This part carries a work table front to back, under a fixed cover. Datum: deck top, centre of its four guide blocks; mm.

- Blocks: at (±27.5, ±24), 20 wide, tops at z 10, M3 threads 3 deep on 16 x 15.
- Cover: inside 90 wide and 23.5 high; skirts 1.5 thick, ending at z 10.
- Table bearers: x ±55, 10 wide, seated at z 8; M4 screws from below at y 0, ±32.
- Hung from z 16: belt clamp, x −16.5 to −2, M3 screws from above at (−4.5, −5) and (−4.5, 8); sensor flag, x 5 to 22, M3 from below at (19.2, ±4).
- Pulleys: x −10 to 16, up to z 15.7.
- Buffers: 10 diameter at x ±36.5, z 16; they meet it at y ±40.
- At the front stop a bolt head, 8.5 wide and 20.7 high, stands at (3, −30).

Worst load: 340 N down, 210 ahead, 130 aside, at the corner of the table when it is bolted 30 off centre. 300 a year.

The load has to get from bearers outside the cover to guide blocks inside it, so the section is a hat. A hump 88 mm wide, with its top at z 22, runs inside with 1 mm at each side and 1.5 mm above. From its foot, 6 mm flanges pass out at z 2 to 8, 2 mm below the skirts, and take the bearers.

Over the blocks the metal is 12 mm thick. Their screws are sunk 4.7 mm, so an M3 x 10 enters 2.7 of the 3 mm of thread. Between the blocks a tunnel 34 mm wide leaves a 6 mm roof, from which clamp and flag hang. A pocket beside it gives the flag room.

The buffers fix the length at 80 mm and strike the thick part of the ends. A slot 12 mm wide, 19 mm into the front edge, lets the bolt head in.

I mill it from aluminium 6061-T6, with all four block seats and the tunnel in one holding so that the seats are level, and anodise it.

CAD program (build123d, mm):

```python
"""Saddle. Rides on four guide blocks with the belt between them, and reaches out under the cover's skirts."""

import math
from build123d import *

UP = (0, 0, 1)
RIGHT = (1, 0, 0)
FRONT = (0, -1, 0)
BACK = (0, 1, 0)
SIDES = (-1, 1)
CUT = Mode.SUBTRACT
THIN = 1
DECK_Z = 180
BELT_PITCH = 3
CLAMP_HOLES = (13, 7.5)
FORK_V = -2.5
FLAG_HOLES = (8, -13.7)
GUIDE_15 = dict(w=15, h=10, pitch=40, sink=4.5, top=16, gap=4, wide=32, long=58.8, holes=(25, 25), deep=4, nipple=4.5)
GUIDE_12 = dict(w=12, h=8, pitch=25, sink=4.5, top=13, gap=3, wide=27, long=45.4, holes=(20, 20), deep=3.5, nipple=0)
GUIDE_9 = dict(w=9, h=6.5, pitch=20, sink=3.5, top=10, gap=2, wide=20, long=39.9, holes=(16, 15), deep=3, nipple=0)
HEAD_X, HEAD_Y = -136, 108  # the nozzle's axis
TABLE_Y = 108
Y_MID = 218  # the saddle's middle at mid-travel
SADDLE_Y = Y_MID + TABLE_Y - HEAD_Y  # at mid-travel the table's middle is under the bit
Y_RAIL_X, Y_BLOCK_PITCH, Y_BELT_X = 27.5, 48, 3
SADDLE_W = 120
SADDLE_L = 80
SADDLE_GAP = 2
BEARER_W = 10
SADDLE_T, SADDLE_HUMP, SADDLE_PLAY, FLAG_ROOM = 6, 88, 0.5, (26, 22, 4.5)  # the flag's pocket: reach, length, radius
BEARER_SCREW_PITCH = 32
COLUMN_H = 372
BEAM_Z = DECK_Z + COLUMN_H
BEAM_H = 118
BEAM_MID = BEAM_Z + BEAM_H / 2
BEAM_Y = 275
X_BELT_X = -5
CARRIAGE_T = 10
Z_PLATE_Y = 222
SENSOR_X = -3.5
SLIDE_Z = 583
SCREW_KINDS = {
    "Cap": ("ISO4762", {2.5: (4.5, 2.5, 2), 3: (5.5, 3, 2.5), 4: (7, 4, 3), 5: (8.5, 5, 4), 6: (10, 6, 5), 8: (13, 8, 6)}),
    "Button": ("ISO7380", {3: (5.7, 1.65, 2), 4: (7.6, 2.2, 2.5)}),
    "Pan": ("ISO7045", {3: (5.6, 2.4, 3), 4: (8, 3.1, 4.4)}),
    "Sunk": ("ISO10642", {3: (6.72, 1.86, 2), 4: (8.96, 2.48, 2.5)}),
    "Set": ("ISO4026", {3: (3, 0, 1.5), 4: (4, 0, 2)}),
    "Dog": ("ISO4028", {3: (3, 0, 1.5)}),
}
PITCH = {2.5: 0.45, 3: 0.5, 4: 0.7, 5: 0.8, 6: 1, 8: 1.25}
CLEARANCE = {2.5: 2.9, 3: 3.4, 4: 4.5, 5: 5.5, 6: 6.6, 8: 9}
COUNTERBORE = {2.5: 5, 3: 6, 4: 8, 5: 10, 6: 11, 8: 15}


def facing(point, way, across=None):
    """A place at point whose z runs along way."""
    return Plane(origin=point, x_dir=across or (BACK if abs(tuple(way)[0]) > 0.9 else RIGHT), z_dir=way).location


def way_of(place, x=0, y=0, z=1):
    return [round(v, 6) for v in (place * Pos(x, y, z)).position - place.position]


def grid(dx, dy, x=0, y=0):
    return [(x + a * dx / 2, y + b * dy / 2) for a in SIDES for b in SIDES]


def pair(dx, dy=0, x=0, y=0):
    return [(x + s * dx / 2, y + s * dy / 2) for s in SIDES]


Y_BED, X_BED = facing((Y_BELT_X, Y_MID, DECK_Z), UP, BACK), facing((X_BELT_X, BEAM_Y, BEAM_MID), FRONT)
BEDS = [(Y_BED, SADDLE_Y - Y_MID), (X_BED, HEAD_X)]  # each with its carriage's place
Z_BED = facing((HEAD_X, Z_PLATE_Y, SLIDE_Z), FRONT, UP)
CLAMPS_AT = [bed * Pos((u // BELT_PITCH + 0.5) * BELT_PITCH, 0, GUIDE_15["top"]) for bed, u in BEDS]  # on the nearest tooth
FLAGS_AT = [bed * Pos(u, FORK_V, GUIDE_15["top"]) for bed, u in BEDS] + [Z_BED * Pos(0, -SENSOR_X, GUIDE_12["top"])]
Y_RAILS_AT = [facing((s * Y_RAIL_X, Y_MID, DECK_Z), UP, BACK) for s in SIDES]
Y_BLOCKS_AT = [rail * Pos(SADDLE_Y - Y_MID + s * Y_BLOCK_PITCH / 2, 0) for rail in Y_RAILS_AT for s in SIDES]
SADDLE_AT = Pos(0, SADDLE_Y, DECK_Z)
BEARERS_AT = [SADDLE_AT * Pos(s * (SADDLE_W - BEARER_W) / 2, 0) for s in SIDES]


class Screws:
    """Like screws at spots on faces whose z points to the heads. grip: from the face to the thread or nut; sink: depth of the counterbore."""
    placed = {}

    def __init__(self, kind, d, length, faces, spots, grip, sink=0, clinch=False, insert=False):
        self.kind, self.d, self.length, self.grip, self.sink = kind, d, length, grip, sink
        self.faces = [face * Pos(x, y) for face in (faces if isinstance(faces, list) else [faces]) for x, y in spots]
        self.names = self.enter(f"{kind} screw M{d}x{length}", [face * Pos(0, 0, -sink) for face in self.faces])
        self.nuts = self.enter(f"Clinch nut M{d}", [face * Pos(0, 0, -grip) * Rot(180, 0, 0) for face in self.faces]) if clinch else []
        self.inserts = self.enter(f"Insert M{d}", [face * Pos(0, 0, -grip) for face in self.faces]) if insert else []

    def enter(self, piece, places):
        there = self.placed.setdefault(piece, [])
        there += places
        return [f"{piece}-{k + 1}" for k in range(len(there) - len(places), len(there))]


def lifted(places, z):
    return [place * Pos(0, 0, z) for place in places]


def under(place, z=0):
    return place * Pos(0, 0, -z) * Rot(0, 180, 0)


ONE = [(0, 0)]
CLAMP_SCREWS = [Screws("Cap", 3, length, clamp * Pos(0, CLAMP_HOLES[1], t), pair(CLAMP_HOLES[0]), t, 3.2) for clamp, t, length in zip(CLAMPS_AT, (SADDLE_T, CARRIAGE_T), (10, 12))]
FLAG_SCREWS = [Screws("Button", 3, 6, under(flag, THIN), pair(FLAG_HOLES[0], y=FLAG_HOLES[1]), THIN) for flag in FLAGS_AT]
SQUARE_15, SQUARE_12, SQUARE_9 = [grid(*guide["holes"]) for guide in (GUIDE_15, GUIDE_12, GUIDE_9)]
SADDLE_H = GUIDE_15["top"] + SADDLE_T  # belt clamp and flag hang as high over the bed as on the X carriage
SADDLE_SCREWS = Screws("Cap", 3, 10, lifted(Y_BLOCKS_AT, SADDLE_H), SQUARE_9, SADDLE_H - GUIDE_9["top"], 4.7)
BEARER_SCREWS = Screws("Sunk", 4, 16, [under(bearer, -SADDLE_GAP) for bearer in BEARERS_AT], [*ONE, *pair(0, 2 * BEARER_SCREW_PITCH)], SADDLE_T)


def span(size):
    return size if isinstance(size, tuple) else (-size / 2, size / 2)


def block(x, y, z, mode=Mode.ADD, r=0, on=Pos()):
    """A rectangle with corners of radius r, extruded along z. Each size is (from, to), or a width about the middle."""
    (x0, x1), (y0, y1), (z0, z1) = sorted(span(x)), sorted(span(y)), sorted(span(z))
    with BuildSketch(Plane(on * Pos((x0 + x1) / 2, (y0 + y1) / 2, z0))) as outline:
        RectangleRounded(x1 - x0, y1 - y0, r) if r else Rectangle(x1 - x0, y1 - y0)
    extrude(outline.sketch, amount=z1 - z0, dir=way_of(on), mode=mode)


def boss(d, z, spots=ONE, mode=Mode.ADD, on=Pos()):
    z0, z1 = sorted(span(z))
    with Locations(*[place * Pos(x, y, (z0 + z1) / 2) for place in (on if isinstance(on, list) else [on]) for x, y in spots]):
        Cylinder(d / 2, z1 - z0, mode=mode)


def bore(d, z, spots=ONE, on=Pos()):
    boss(d, z, spots, CUT, on)


def slots(length, width, z, spots=ONE, turn=0, on=Pos()):
    with BuildSketch(Plane(on * Pos(0, 0, z[0]))) as outline:
        with Locations(*spots):
            SlotOverall(length, width, rotation=turn)
    extrude(outline.sketch, amount=z[1] - z[0], dir=way_of(on), mode=CUT)


def seen_from(at, places):
    return [at.inverse() * place for place in places]


def clearance_holes(at, *fastenings):
    """Through holes, with their counterbores or countersinks, in the piece that stands at at."""
    for screws in fastenings:
        faces = seen_from(at, screws.faces)
        bore(CLEARANCE[screws.d], (-screws.grip, 0), on=faces)
        if screws.sink:
            bore(COUNTERBORE[screws.d], (-screws.sink, 0), on=faces)
        if screws.kind == "Sunk":
            head = SCREW_KINDS["Sunk"][1][screws.d][0] / 2
            with Locations(*faces):
                Cone(0, head, head, align=(Align.CENTER, Align.CENTER, Align.MAX), mode=CUT)


def thread_depth(screws):
    return math.ceil(2 * (screws.length + screws.sink - screws.grip + 1.5 * PITCH[screws.d])) / 2


def blind_thread(d, depth, faces):
    """A tapped hole whose drill runs two pitches past the thread."""
    bore(d, (-depth, 0), on=faces)
    bore(d - PITCH[d], (-depth - 2 * PITCH[d], 0), on=faces)


def tapped_holes(at, *fastenings, through=0):
    """Blind threads that end 1.5 pitches past the screws' tips, or threads of the length given."""
    for screws in fastenings:
        faces = seen_from(at, lifted(screws.faces, -screws.grip))
        bore(screws.d, (-through, 0), on=faces) if through else blind_thread(screws.d, thread_depth(screws), faces)


roof, seat, (reach, length, radius) = SADDLE_H - SADDLE_T, GUIDE_9["wide"] + 2 * SADDLE_PLAY, FLAG_ROOM
with BuildPart() as saddle:
    block(SADDLE_HUMP, SADDLE_L, (SADDLE_GAP, SADDLE_H))
    block(SADDLE_W + 3, SADDLE_L, (SADDLE_GAP, SADDLE_GAP + SADDLE_T))
    block(2 * Y_RAIL_X + seat, SADDLE_L, (0, GUIDE_9["top"]), CUT)
    block(2 * Y_RAIL_X - seat, SADDLE_L, (0, roof), CUT)
    block((0, reach), length, (0, roof), CUT, radius)
    slots(38, 12, (roof, SADDLE_H), [(Y_BELT_X, -SADDLE_L / 2)], 90)  # passes the idler's bolt
    clearance_holes(SADDLE_AT, SADDLE_SCREWS, CLAMP_SCREWS[0], BEARER_SCREWS)
    tapped_holes(SADDLE_AT, FLAG_SCREWS[0], through=SADDLE_T)

result = saddle.part
```
